- Ties a rear corner of a bellows guide frame to the floor of a drip tray.
- Datum: the M4 screw in the frame's corner.
- Frame: its strip is 16 mm wide and carries a corner plate, whose top is level with the tray floor beside it.
- Tray: 5 mm plastic. Its floor ends at a step 19 mm from the datum screw, and the bend there has a 10 mm outer radius. An M4 screw with washer and nut must go through flat floor.
- Load: allow 50 N along the strip from the bellows' drag.
- Oil drips and damp air, above a water bath.
- Needed: 60 a year.

Both faces are at one level, so the tab can be a flat strip, laser cut from 1.52 mm 304 with no fold. Stainless suits its place above the bath.

The holes are 40 mm apart. The bend takes up the floor from 19 to 29 mm, so at 40 mm the washer lies on flat sheet. The tab is 56 mm long, with 8 mm beyond each hole centre, which matches half the strip's width at the frame end.

At 24 mm wide it is stiff in its own plane. If one tab took the whole drag, 50 N × 40 mm over a section modulus of 146 mm³ would give 14 MPa. The 4.5 mm holes leave a little play for lining up the tray.

The part in CadQuery (millimetres):

```python
"""Rear tab."""

import cadquery as cq

CLEARANCE = {3: 3.4, 4: 4.5, 5: 5.5, 6: 6.6, 8: 9.0, 12: 13.5}

THIN_T = 1.52
GUIDE_STRIP = 16
TAB_WIDTH = 24
TAB_REACH = 40

result = (
    cq.Workplane("XY", origin=(0, TAB_REACH / 2, 0))
    .box(TAB_WIDTH, TAB_REACH + GUIDE_STRIP, THIN_T, centered=(True, True, False))
    .edges("|Z")
    .fillet(2)
    .faces(">Z")
    .workplane(origin=(0, 0, THIN_T))
    .pushPoints([(0, 0), (0, TAB_REACH)])
    .hole(CLEARANCE[4])
)
```
